A tug raises an upright pin into a cart's catch. This frame stands on the bay floor and holds the pin's bush, its motor and two switches. Datum: the pin's axis at the bay floor; x along the vehicle, y across, z up, in mm.

- Bay floor: M8 threads at (±38, ±90).
- Bush: body Ø45, hanging below a Ø74 flange whose underside is at z 119; four M6 screws on Ø60.
- Motor: face at y −68, shaft at z 49, pilot Ø22, M5 screws at x −18 and 38, 20 above and below the shaft.
- Switches: M8 × 1 bodies at x 22, z 25.5 and 77.5, pointing inward on the side opposite the motor.
- Moving parts reach from y −58 to 58.
- When the cart takes up its play, 4,000 N act along x at z 187.
- 400 a year.

Everything hangs round one axis, so a hat section suits: a top for the bush, a wall each for motor and switches, and two feet. It is one piece of 8 mm S235, laser-cut and bent four times with a 10 mm inner radius, 104 mm long in x. The feet's holes, the motor's two lower threads and the lower switch's thread start less than 10 mm from a bend, which would pull them out of shape, so these are drilled and tapped after bending.

The walls stand edge-on to the pull and barely notice it. The feet decide the thickness. The snatch tips the frame with 4,000 N × 0.187 m = 748 N m, which two screws hold on a 90 mm arm with about 4,150 N each. Acting 22 mm outside the wall, that bends half the foot's length, 52 mm, to some 165 N/mm². In 6 mm sheet it would be over 290, past the yield point.

The thickness also lets bush, motor and switches screw straight into tapped holes, with no nuts inside. The frame is zinc-plated.

CAD program (CadQuery, mm):

```python
"""Pin frame. A hat section that carries the pin's bush, its motor and its switches.

Here x points along the brief's -y and y along its x, and the bay floor is at z 182."""

import cadquery as cq

BOTH = (1, -1)
CLEAR = {3: 3.4, 4: 4.5, 5: 5.5, 6: 6.6, 8: 9, 10: 11, 12: 13}  # clearance drills
SEAT_Z = 174
SEAT_T = 8
SEAT_TOP = SEAT_Z + SEAT_T
PIN_STROKE = 50
PIN_SPARE = 1
ROD_FOOT = 3
PIN_Z = SEAT_TOP + ROD_FOOT + PIN_SPARE
LIFT_Z = PIN_Z + 4
LIFT_T = 6
BUSH_D = 45
BUSH_L = 60
BUSH_FLANGE_T = 10
BUSH_PCD = 60
PIN_BUFFER_T = 5
HAT_T, HAT_R, HAT_L, HAT_IN, HAT_FOOT = 8, 10, 104, 60, 104
HAT_TOP = LIFT_Z + LIFT_T + PIN_STROKE + PIN_BUFFER_T + BUSH_L - BUSH_FLANGE_T
HAT_SCREWS = [(a * 38, b * 90) for a in BOTH for b in BOTH]
FOLLOWER_D = 16
FOLLOWER_GAP = 4  # the roller stands clear of the raised pin's lift plate, even with the buffer squeezed
CRANK_R = (PIN_STROKE + FOLLOWER_GAP) / 2
CRANK_Z = LIFT_Z + LIFT_T + FOLLOWER_D / 2 + CRANK_R
WORM_PILOT = 22
WORM_SCREWS = [(x, s * 20) for x in (-18, 38) for s in BOTH]
FLAG_AT = (22, 46)
FLAG_H = 15
FLAG_T = 5
FLAG_Z = LIFT_Z + LIFT_T + FLAG_H - FLAG_T / 2
SWITCH_ZS = (FLAG_Z - 1, FLAG_Z + PIN_STROKE + 1)

HAT_OUT = HAT_IN + HAT_T
HAT_HALF = [(HAT_IN, HAT_TOP - HAT_T), (HAT_IN, SEAT_TOP), (HAT_FOOT, SEAT_TOP),
            (HAT_FOOT, SEAT_TOP + HAT_T), (HAT_OUT, SEAT_TOP + HAT_T), (HAT_OUT, HAT_TOP)]
INNER_BENDS = [(HAT_IN, HAT_TOP - HAT_T), (HAT_OUT, SEAT_TOP + HAT_T)]
OUTER_BENDS = [(HAT_OUT, HAT_TOP), (HAT_IN, SEAT_TOP)]


def at_bends(bends):
    """Picks the edges that stand at these (x, z) corners, on either side of the hat."""
    return lambda e: (round(abs(e.Center().x), 3), round(e.Center().z, 3)) in bends


# the folded sheet
frame = (
    cq.Workplane("XZ")
    .polyline(HAT_HALF + [(-x, z) for x, z in reversed(HAT_HALF)])
    .close()
    .extrude(HAT_L / 2, both=True)
)
frame = frame.edges("|Y").filter(at_bends(INNER_BENDS)).fillet(HAT_R)
frame = frame.edges("|Y").filter(at_bends(OUTER_BENDS)).fillet(HAT_R + HAT_T)

# the bush's bore and its screws
top = cq.Workplane("XY", origin=(0, 0, HAT_TOP - HAT_T))
frame = frame.cut(top.circle(BUSH_D / 2 + 0.15).extrude(HAT_T))
frame = frame.cut(top.polarArray(BUSH_PCD / 2, 45, 360, 4).circle(6 / 2).extrude(HAT_T))

# the screws in the feet
feet = cq.Workplane("XY", origin=(0, 0, SEAT_TOP))
frame = frame.cut(feet.pushPoints([(y, x) for x, y in HAT_SCREWS]).circle(CLEAR[8] / 2).extrude(HAT_T))

# the motor's pilot and its screws
motor_wall = cq.Workplane("YZ", origin=(HAT_IN, 0, CRANK_Z))
frame = frame.cut(motor_wall.circle(WORM_PILOT / 2 + 0.2).extrude(HAT_T))
frame = frame.cut(motor_wall.pushPoints(WORM_SCREWS).circle(5 / 2).extrude(HAT_T))

# the switches
switch_wall = cq.Workplane("YZ", origin=(-HAT_OUT, 0, 0))
frame = frame.cut(switch_wall.pushPoints([(FLAG_AT[0], z) for z in SWITCH_ZS]).circle(8 / 2).extrude(HAT_T))

result = frame
```
